Small servos in an android's face move brow and lip levers through a rigid link.

- It joins two parallel pins 22 mm apart, centre to centre.
- Each pin is the shoulder of a screw: 3.47 mm across and 1.5 mm long, under a 5 mm head. The link must turn freely there without rattling.
- It pushes and pulls with up to 40 N: the servo's 0.22 N m at stall on a 7 mm horn, when the upper lip is fully raised and the link's line passes 5.5 mm from the servo's axis.
- Expressions change all day, so the holes must not wear oval quickly.
- Each head has six, which makes 600 a year.

A flat strip does this: both pins are parallel and the load lies in its plane. I cut it by laser from 1 mm stainless steel 304, which leaves 0.5 mm of end play under the screw heads.

The bar is 3 mm wide. Pushed, it would buckle by Euler's formula at π² x 193,000 x 0.25 / 22² = 980 N, but its 3 mm² yield before that, at 3 x 205 = 615 N. Johnson's formula, for bars as short as this, gives 615 x (1 - 615 / (4 x 980)) = 520 N, some thirteen times the load, so there is no need for a thicker one.

The eyes are 6 mm across, wider than the screw heads, with 1.25 mm of steel round each hole. A laser's edge is too rough for a bearing, so the holes are reamed to 3.5 mm, 0.03 mm over the shoulders. Tumbling takes off the burrs, and 600 a year come cheaply from one sheet layout.

CAD program (FreeCAD, mm):

```python
"""Short link."""

import math

import FreeCAD as App
import Part
from FreeCAD import Vector

LINK_T = 1
LINK_W = 3
LINK_EYE = 3
LINK_HOLE = 3.5
JAW_LINK_T = 2
JAW_LINK_W = 5
JAW_LINK_EYE = 4.5
JAW_LINK_HOLE = 5
LINKS = {"Short link": 22, "Lid link": 37, "Lift link": 11, "Lip link": 51, "Long link": 83, "Jaw link": 34}


def link_sizes(name):
    """Thickness, width, radius of the eyes, diameter of the holes."""
    return (JAW_LINK_T, JAW_LINK_W, JAW_LINK_EYE, JAW_LINK_HOLE) if name == "Jaw link" else (LINK_T, LINK_W, LINK_EYE, LINK_HOLE)


name = "Short link"

length, (thickness, width, eye, hole) = LINKS[name], link_sizes(name)

# The bar's sides meet the eyes at this distance from their centres
neck = math.sqrt(eye**2 - (width / 2)**2)
p1 = Vector(neck, -width / 2, 0)
p2 = Vector(length - neck, -width / 2, 0)
p3 = Vector(length - neck, width / 2, 0)
p4 = Vector(neck, width / 2, 0)
outline = Part.Wire([
    Part.LineSegment(p1, p2).toShape(),
    Part.Arc(p2, Vector(length + eye, 0, 0), p3).toShape(),
    Part.LineSegment(p3, p4).toShape(),
    Part.Arc(p4, Vector(-eye, 0, 0), p1).toShape(),
])
part = Part.Face(outline).extrude(Vector(0, 0, thickness))

for x in (0, length):
    part = part.cut(Part.makeCylinder(hole / 2, thickness + 2, Vector(x, 0, -1)))

result = part
Part.show(result)
```
